- Holds one end of a hanging sensor cable below a robot arm, so that the cable's loop can follow a tip that moves 143 mm up and down.
- Datum: the lower left of four M2 screws that already fix a circuit board to its cassette; x right, z up.
- Those screws stand at x 0 and 24, z 0 and 25. The stay is clamped under the board's insulator.
- The cable, 1.8 mm thick, runs level at z −19, below the arm's underside at z −7.
- A bought P-clip, 5 mm wide, holds it, with one M2 screw at x 0, z −14.5. No nut behind: the next channel's clip can come within 4.4 mm of the leg there, and that gap is to stay clear.
- Load: the light cable's weight and its constant flexing.
- Two per machine, 300 a year.

The missing nut decides the material. The clip's M2 screw must find its thread in the sheet itself, and 2 mm of stainless steel gives it five full turns that survive repeated flexing of the cable.

The stay is one flat piece, laser-cut, tapped in a jig and blackened. It needs no fixings of its own, because the board's four screws pass through 2.4 mm holes in a frame of 32 × 33 mm. An 18 × 19 mm window takes the unused metal out of its middle.

From the frame's left edge a leg 8 mm wide drops to z −21.5. It lies directly below the left-hand screws, so it runs straight down to the clip without a bend or an offset. The clip's thread sits on the leg's centreline, 7.5 mm below the arm's underside. Outer corners have a 2 mm radius. That alone does not spare the cable, which crosses the leg's two long edges 1.5 mm beyond the clip. They are drawn sharp, and must be rounded by about 0.3 mm before the stay is blackened.

The part in build123d (millimetres):

```python
"""Lower cable stay. The brief's datum, the lower left board screw, stands here at x = -14, z = 504; y = 0 is the middle of the sheet."""

import math
from collections import namedtuple
from functools import cache
from build123d import *

BRACKET_T = 2
X = Vector(1, 0, 0)
Y = Vector(0, 1, 0)
SIDES = (-1, 1)
PITCH = {2: 0.4, 3: 0.5, 4: 0.7, 5: 0.8, 6: 1, 8: 1.25, 10: 1}  # M10 is fine
CLEAR = {2: 2.4, 3: 3.4, 4: 4.5, 5: 5.5, 6: 6.6, 8: 9}
ARM_BOTTOM = 497
ARM_Z = 560
CHANNEL_BOARD_AT = (-10, 43.5)
CHANNEL_BOARD_HOLES = [(u, s * 12.5) for u in (-4, 20) for s in SIDES]
RISER_X = -37
RISER_W = 2
CLIP_X = -14
CLIP_Z = 485
CLIP_REACH = 4.5
Bore = namedtuple("Bore", "at along d depth tap thread sink ream flat", defaults=(0, 0, 0, 0, False))


def tapped(points, along, size, thread, flat=False):
    """The core hole runs 1.6 pitches past the thread."""
    return [Bore(tuple(p), tuple(along), round(size - PITCH[size], 2), round(thread + 1.6 * PITCH[size], 2), size, thread, flat=flat) for p in points]


def tapped_through(points, along, size, wall):
    return tapped(points, along, size, round(wall + 2 * PITCH[size], 2))


def aim(at, way):
    """A place whose z axis points the given way."""
    return Location(Plane(tuple(at), z_dir=tuple(way)))


def outline(*corners):
    """A sketch through corners (u, v), or (u, v, radius) where they are rounded."""
    with BuildSketch() as shape:
        Polygon(*[c[:2] for c in corners], align=None)
        for radius in sorted({c[2] for c in corners if len(c) > 2}):
            fillet([v for v in shape.vertices() if any(c[2:] == (radius,) and math.dist(c[:2], (v.X, v.Y)) < 1e-6 for c in corners)], radius)
    return shape.sketch


def oblong(u0, u1, v0, v1, radius=0):
    return outline(*[(u, v, radius) if radius else (u, v) for u, v in ((u0, v0), (u1, v0), (u1, v1), (u0, v1))])


def discs(d, *centres):
    with BuildSketch() as shape:
        with Locations(*centres or [(0, 0)]):
            Circle(d / 2)
    return shape.sketch


def prism(axis, sketch, start, end, mode=Mode.ADD):
    """Extrudes a sketch in (y, z) along X, in (x, z) along Y, or in (x, y) along Z."""
    plane = Plane.YZ if axis == X else Plane.XZ if axis == Y else Plane.XY
    extrude(Pos(axis * start) * plane.location * sketch, amount=abs(end - start), dir=axis * (1 if end > start else -1), mode=mode)


def cut(axis, sketch, start, end):
    prism(axis, sketch, start, end, Mode.SUBTRACT)


def turned(*corners, mode=Mode.ADD):
    """Revolves an outline in (radius, z) about Z."""
    revolve(Plane.XZ * outline(*corners), Axis.Z, mode=mode)


@cache
def hole_room(d, depth, tap, thread, sink, ream, flat):
    mouth = tap or ream or d
    steps = [(mouth / 2, -thread), (d / 2, -thread)] if thread else []
    top = [(sink / 2, 0), (mouth / 2, (mouth - sink) / 2)] if sink else [(mouth / 2, 0)]
    with BuildPart() as room:
        turned((0, 0), *top, *steps, (d / 2, -depth), (0, -depth - (0 if flat else 0.3 * d)))
    return room.part


def make_holes(holes):
    for kind in dict.fromkeys(h[2:] for h in holes):
        room = hole_room(*kind)
        with Locations(*[aim(h.at, -Vector(h.along)) for h in holes if h[2:] == kind]):
            add(room, mode=Mode.SUBTRACT)


CLIP_THREAD = tapped_through([(CLIP_X, BRACKET_T / 2, CLIP_Z + CLIP_REACH)], -Y, 2, BRACKET_T)
row = -1

x, z = CHANNEL_BOARD_AT[0], ARM_Z + row * CHANNEL_BOARD_AT[1]
screws = [(x + u, z + v) for u, v in CHANNEL_BOARD_HOLES]
(left, bottom), (right, top) = [[c + s * 4 for c in corner] for s, corner in zip(SIDES, (min(screws), max(screws)))]
outer, inner, toe, heel = RISER_X - RISER_W / 2, RISER_X + RISER_W / 2, CLIP_X + 4, CLIP_X - 4
foot = [(heel, CLIP_Z - 2.5, 2), (toe, CLIP_Z - 2.5, 2)]
if row > 0:
    leg = [(left, bottom + 8, 2), (outer, bottom - 8, 2), (outer, ARM_BOTTOM - 7, 2), *foot, (toe, ARM_BOTTOM, 2), (inner, ARM_BOTTOM, 2), (inner, ARM_Z, 2), (left, bottom, 2)]
else:
    leg = [*foot, (toe, bottom, 2)]
with BuildPart() as part:
    prism(Y, outline((right, bottom, 2), (right, top, 2), (left, top, 2), *leg), -BRACKET_T / 2, BRACKET_T / 2)
    for room in (oblong(left + 7, right - 7, bottom + 7, top - 7, 2), discs(CLEAR[2], *screws)):
        cut(Y, room, -BRACKET_T, BRACKET_T)
    make_holes(CLIP_THREAD)

result = part.part
```
